In a floor robot this piece carries motor, gears and a swivelling wheel carriage, and slides 3.5 mm down and 2.5 mm up on two ABS posts while springs press the wheels to the floor with about 3.5 N. From the floor and the upright drive shaft (3 mm) as datum: the posts stand at x = ±42.5 mm, are 6.4 mm thick at their tops at 49.1 mm and widen downward by 0.5 degrees a side, with 10 mm washers on top and 8.2 mm springs, 12 mm long, beneath; the carriage's roof is at 32.8 mm and its thrust washer ends at 35.5 mm; a fixed well round it has a rim at 32 mm, 33.8 mm in outer radius. The size 130 motor hangs at y = 44 mm by two M2 holes 12.3 mm apart, 2 mm gear pins stand at y = 16 and 31 mm, the shaft stalls at 0.1 N m, lint is everywhere, and 100,000 are needed yearly.

The piece slides on ABS and carries a turning steel shaft. Acetal does both without bushes, and one moulding keeps all gear centres in place.

Its base is a round plate with its underside at 35.5 mm, on which the thrust washer bears. When the robot is lifted, the plate drops 3.5 mm and rests on the well's rim. A lip hangs 6.5 mm down outside the well to keep lint out. In the working position it overlaps the rim by 3 mm, and at the top of the travel still by 0.5 mm. A lip of 5.5 mm would end 0.5 mm above the rim there and leave a way in.

The sleeves on the posts are 24 mm long with 0.3 mm of play, so the drive can tilt little. One bore is a short slot, so errors in post spacing can't bind it. Above them, cups hold the springs. Their rims end 2.5 mm under the washers and stop the upward travel.

A tray with 1.6 mm walls holds the gears, and a sleeve steadies the motor. Under the plate a ring of 28 mm radius ends 0.25 mm above the carriage. It touches only when the carriage tips.

The model, in CadQuery:

```python
"""Gearbox base. A tray for the gears, on a round plate that floats over the wheel well."""

import math
import cadquery as cq

THIN = 1.6
RIB = 1.2
DRAFT, RIB_DRAFT = 1.0, 0.5
LEAD_IN = 0.3
PILOT = 2.1
PILOT_DEPTH = 7.2
PILOT_DRAFT = 0.6
CLEAR = 3.1
BOSS = 5.6
PLATE_Z = 35.5
BUMP = 2.5
GUIDE_X = 42.5
GUIDE_D = 6.4
GUIDE_PLAY = 0.3
GUIDE_SLOT = 0.6
GUIDE_FOOT_Z = 13.0
GUIDE_SLEEVE_D = 10.2
SPRING_L = 12.0
SPRING_CUP = 8.6
SPRING_Z = PLATE_Z + THIN
GUIDE_TOP = SPRING_Z + SPRING_L
WELL_R = 32.0
WELL_WALL = 1.8
WELL_LIP = 6.5
WELL_LIP_GAP = 0.8
PLATE_R = WELL_R + WELL_WALL + WELL_LIP_GAP + RIB
FLOOR_RIB_H = 4.0
MODULE = 0.5
STAGES = [(12, 40), (12, 48), (14, 50)]
SECOND_Y = MODULE * sum(STAGES[2]) / 2
FIRST_Y = SECOND_Y + MODULE * sum(STAGES[1]) / 2
MOTOR_Y = FIRST_Y + MODULE * sum(STAGES[0]) / 2
GEAR_Z = PLATE_Z + 3.5
END_PLAY = 0.4
PIN_D = 2.0
PIN_Z = PLATE_Z + 0.9
PIN_PLAY = 0.05
RUNNING = 0.15
BOX_R, BOX_END_Y, BOX_Z, BOX_SCREWS = 15.0, 39.0, PLATE_Z + 12.0, [(0.0, -18.6), (-18.6, 33.5), (18.6, 33.5)]
MOTOR_D = 20.1
MOTOR_FLATS = 15.1
MOTOR_COLLAR = (6.15, 1.7)
SLEEVE_L = 10.0
MOTOR_HOLE_PITCH = 12.3
MOTOR_SCREW_CLEAR = 2.4
SHAFT_D = 3.0
HUB_D = 6.4
DRUM_TOP = 32.8
STEADY_R, STEADY_GAP = 28.0, 0.25


def lean(height, degrees=DRAFT):
    """How far a drafted wall moves over that height."""
    return abs(height) * math.tan(math.radians(degrees))


def ring(*points):
    """A ring from its half section through the axis, as (radius, height) corners."""
    return cq.Workplane("XZ").polyline(points).close().revolve(360, (0, 0, 0), (0, 1, 0))


def pegs(places, d, tip, root, draft=DRAFT):
    """Upright bosses or holes, d across at the height tip and widening toward the height root."""
    height = abs(root - tip)
    if draft:
        ends = (d / 2, d / 2 + lean(height, draft))
        peg = cq.Solid.makeCone(*(ends if tip < root else ends[::-1]), height)
    else:
        peg = cq.Solid.makeCylinder(d / 2, height)
    return (
        cq.Workplane(origin=(0, 0, min(tip, root)))
        .pushPoints(places)
        .eachpoint(lambda loc: peg.moved(loc), True)
    )


def holes(places, d, bottom, mouth, lead_in=LEAD_IN):
    """Cored holes with a chamfer at the mouth."""
    cores = pegs(places, d, bottom, mouth, 0)
    if lead_in:
        cores = cores.add(pegs(places, d, mouth + math.copysign(lead_in, bottom - mouth), mouth, 45))
    return cores


def pilots(places, mouth, way):
    """Holes for the tapping screws, of the pilot's size at half their depth; they run up (1) or down (-1) from the mouth."""
    taper = lean(PILOT_DEPTH, PILOT_DRAFT)
    cores = pegs(places, PILOT - taper, mouth + way * PILOT_DEPTH, mouth, PILOT_DRAFT)
    return cores.add(pegs(places, PILOT, mouth + way * LEAD_IN, mouth, 45))


CENTRE = [(0.0, 0.0)]
GUIDES = [(i * GUIDE_X, 0.0) for i in (-1, 1)]
MOTOR_HOLES = [(i * MOTOR_HOLE_PITCH / 2, 0.0) for i in (-1, 1)]
MOTOR_SCREWS = [(x, MOTOR_Y) for x, y in MOTOR_HOLES]
GEAR_PINS = [(0.0, FIRST_Y), (0.0, SECOND_Y)]


def box_outline(grow, z):
    d = 2 * (BOX_R + grow)
    return cq.Workplane(origin=(0, BOX_END_Y / 2, z)).slot2D(BOX_END_Y + d, d, 90)


def motor_outline(grow, z, y=0.0):
    r, flat = MOTOR_D / 2 + grow, MOTOR_FLATS / 2 + grow
    x = math.sqrt(r**2 - flat**2)
    return (
        cq.Workplane(origin=(0, y, z))
        .moveTo(-x, -flat)
        .lineTo(x, -flat)
        .threePointArc((r, 0), (x, flat))
        .lineTo(-x, flat)
        .threePointArc((-r, 0), (-x, -flat))
        .close()
    )


def guide_bore(x):
    """A sleeve's bore follows its post's taper. The right one is a short slot, so that the two posts can't bind."""
    d = GUIDE_D + 2 * lean(GUIDE_TOP - GUIDE_FOOT_Z, RIB_DRAFT) + GUIDE_PLAY
    bore = cq.Workplane()
    for z, grow in ((GUIDE_FOOT_Z, 2 * LEAD_IN), (GUIDE_FOOT_Z + LEAD_IN, 0), (SPRING_Z, -2 * lean(SPRING_Z - GUIDE_FOOT_Z, RIB_DRAFT))):
        bore = bore.copyWorkplane(cq.Workplane(origin=(x, 0, z)))
        if x > 0:
            bore = bore.slot2D(GUIDE_SLOT + d + grow, d + grow)
        else:
            bore = bore.circle((d + grow) / 2)
    return bore.loft(ruled=True)


floor, seat, motor = PLATE_Z + THIN, GEAR_Z - END_PLAY / 2, [(0, MOTOR_Y)]
lip, cup = PLATE_R - RIB, SPRING_CUP + 2 * RIB

plate = cq.Workplane(origin=(0, 0, PLATE_Z))
base = (
    plate.circle(PLATE_R).extrude(THIN)
    .union(cq.Workplane(origin=(0, 0, PLATE_Z)).slot2D(2 * GUIDE_X + cup + 1, cup + 1).extrude(THIN))
    .union(box_outline(THIN + lean(BOX_Z - PLATE_Z), PLATE_Z).extrude(BOX_Z - PLATE_Z, taper=DRAFT))
    .union(pegs(BOX_SCREWS, BOSS, BOX_Z, PLATE_Z))
)

# A lip against lint; it laps over the well through the whole travel, by 0.5 mm at the top
base = base.union(
    ring((lip - 0.1, PLATE_Z), (lip, PLATE_Z - WELL_LIP), (PLATE_R - 0.1, PLATE_Z - WELL_LIP), (PLATE_R, PLATE_Z))
)

# Long sleeves for the guide posts; over them, cups for the springs, whose rims end the travel under the screws' flanges
base = base.union(pegs(GUIDES, GUIDE_SLEEVE_D, GUIDE_FOOT_Z, PLATE_Z, RIB_DRAFT))
base = base.union(pegs(GUIDES, cup, GUIDE_TOP - BUMP, floor, RIB_DRAFT))

# A rib ties them to the tray, and a web to the lip
rib = (
    cq.Workplane(origin=(0, 0, floor))
    .rect(2 * GUIDE_X, RIB + 2 * lean(FLOOR_RIB_H))
    .extrude(FLOOR_RIB_H, taper=DRAFT)
)
webs = (
    cq.Workplane(origin=(0, 0, PLATE_Z - WELL_LIP + 0.5))
    .rarray(GUIDE_X + lip + RIB / 2, 1, 2, 1)
    .rect(GUIDE_X - lip - RIB / 2, RIB)
    .extrude(WELL_LIP - 0.5, taper=-DRAFT)
)
base = base.union(rib).union(webs)
base = base.cut(pegs(GUIDES, SPRING_CUP, SPRING_Z, GUIDE_TOP - BUMP, RIB_DRAFT))
for x, y in GUIDES:
    base = base.cut(guide_bore(x))
base = (
    base.cut(box_outline(-lean(BOX_Z - floor), floor).extrude(BOX_Z - floor, taper=-DRAFT))
    .cut(pilots(BOX_SCREWS, BOX_Z, -1))
    .cut(pegs(BOX_SCREWS, CLEAR, BOX_Z - PILOT_DEPTH, PLATE_Z))
)

# Sleeve and screw holes for a size 130 motor
base = (
    base.union(motor_outline(0.3 + RIB, PLATE_Z - SLEEVE_L, MOTOR_Y).extrude(SLEEVE_L, taper=-RIB_DRAFT))
    .cut(motor_outline(0.3, PLATE_Z - SLEEVE_L, MOTOR_Y).extrude(SLEEVE_L, taper=DRAFT))
    .cut(holes(motor, MOTOR_COLLAR[0] + 0.1, floor, PLATE_Z))
    .cut(holes(MOTOR_SCREWS, MOTOR_SCREW_CLEAR, floor, PLATE_Z, 0))
)

# Seats of the gear pins, and the drive shaft's lower bearing
base = (
    base.union(pegs(GEAR_PINS, PIN_D + 2 * RIB, seat, floor))
    .cut(holes(GEAR_PINS, PIN_D + PIN_PLAY, PIN_Z, seat))
    .union(pegs(CENTRE, HUB_D, seat, floor))
    .cut(holes(CENTRE, SHAFT_D + RUNNING, PLATE_Z, seat))
)

# The weight goes through the small washer at the shaft; this ring stands just clear of the carriage and catches it when it tips
land = DRUM_TOP + STEADY_GAP
base = base.union(
    ring((STEADY_R + 0.1, PLATE_Z), (STEADY_R, land), (STEADY_R - RIB + 0.1, land), (STEADY_R - RIB, PLATE_Z))
)

result = base
```
